Our backgauge's tower rides on a saddle that a ball screw pulls along an arm. Design the piece that joins the ball nut to the saddle.

Datum: the screw's axis, in the face on which the nut's flange seats; y along the nut's body, z up.
- Nut: body 40 mm in diameter, reaching to y = 73; six M6 screws on a 51 mm circle, at 0, 45, 135, 180, 225 and 315°.
- Saddle: flat underside at z = 28; it can be drilled from above.
- The piece travels in a trough with walls at x = ±38 and a floor at z = -42.
- Two of the saddle's guide blocks stand beside the piece, with inner faces at x = ±36, from z = 2.6 up to the saddle.
- Two proximity switches in that floor, faces at z = -34, sense the piece's underside from 2 mm.

Peak thrust is 4000 N either way along y. The saddle is not placed finely enough to line up the nut, and the screw must not be bent. 400 a year.

The nut must find its own line. Its seat is bored to 40.5 mm, so the body can shift 0.25 mm every way; the screw centres it, and the flange screws are tightened last.

The block is milled from S235 bar, 68 wide, 60 high and 50 long, which leaves 4 mm to the trough's walls and 2 mm to the guide blocks. Only 7.75 mm of metal fits between bore and saddle, and steel keeps that wall stiff. The underside at z = -32 gives the switches their 2 mm gap.

Thrust acts 28 mm below the saddle, a moment of 112 N·m. Four M6 screws from above take it, with at most about 2 kN of extra pull on each. Their threads are at x = ±27, where 7 mm of metal remains to the bore.

The first pair is 25 mm behind the flange face, clear of the nut's own threads, which are 15 mm deep and drilled to about 19. That and the second pair at 42 mm settle the length.

CAD program (OpenSCAD, mm):

```openscad
// Nut housing.
// Its origin lies on the screw's axis, in the face that the nut's flange seats on.
// The screw centres the nut in it, and the flange is tightened last.

$fn = 96;
eps = 0.01;

PITCH = 1;  // M6

// Ball nut, DIN 69051
NUT_BODY = 40;
NUT_CIRCLE = 51;
NUT_SCREW = 6;
NUT_ANGLES = [0, 45, 135, 180, 225, 315];
NUT_PLAY = 0.5;  // a ball nut's seat is this much wider than its body, so that the ball screw can centre it

GUIDE_TOP = 30;
X_SEAT = 326;
X_SCREW_Z = 328;
SADDLE_Z = X_SEAT + GUIDE_TOP;
HOUSING_L = 50;
HOUSING_HALF = 34;
HOUSING_Z = 296;
HOUSING_SCREWS = [for (s = [-1, 1], y = [25, 42]) [s * 27, y]];

top = SADDLE_Z - X_SCREW_Z;
bottom = HOUSING_Z - X_SCREW_Z;

// Blind thread down from z = 0, drilled three pitches deeper, with the drill's point.
module tapped(size, depth) {
    core = size - PITCH;
    drill = depth + 3 * PITCH;
    rotate_extrude()
        polygon([
            [0, eps], [size / 2, eps],
            [size / 2, -depth], [core / 2, -depth],
            [core / 2, -drill], [0, -drill - 0.3 * core]
        ]);
}

// A bored seat with its lead-in, down from z = 0 and open at both ends.
module seat(d, depth) {
    rotate_extrude()
        polygon([
            [0, eps], [d / 2 + 0.5, eps], [d / 2 + 0.5, 0],
            [d / 2, -0.5], [d / 2, -depth - eps], [0, -depth - eps]
        ]);
}

module window(us, vs, radius) {
    offset(r = radius)
        offset(delta = -radius)
            translate([us[0], vs[0]])
                square([us[1] - us[0], vs[1] - vs[0]]);
}

module nut_housing() {
    difference() {
        // drawn in x, z; the flange's face looks along -y
        rotate([90, 0, 0])
            difference() {
                translate([0, 0, -HOUSING_L])
                    linear_extrude(height = HOUSING_L)
                        window([-HOUSING_HALF, HOUSING_HALF], [bottom, top], 1);
                seat(NUT_BODY + NUT_PLAY, HOUSING_L);
                for (a = NUT_ANGLES)
                    translate([NUT_CIRCLE / 2 * cos(a), NUT_CIRCLE / 2 * sin(a), 0])
                        tapped(NUT_SCREW, 15);
            }
        for (p = HOUSING_SCREWS)
            translate([p[0], p[1], top])
                tapped(6, 13);
    }
}

nut_housing();
```
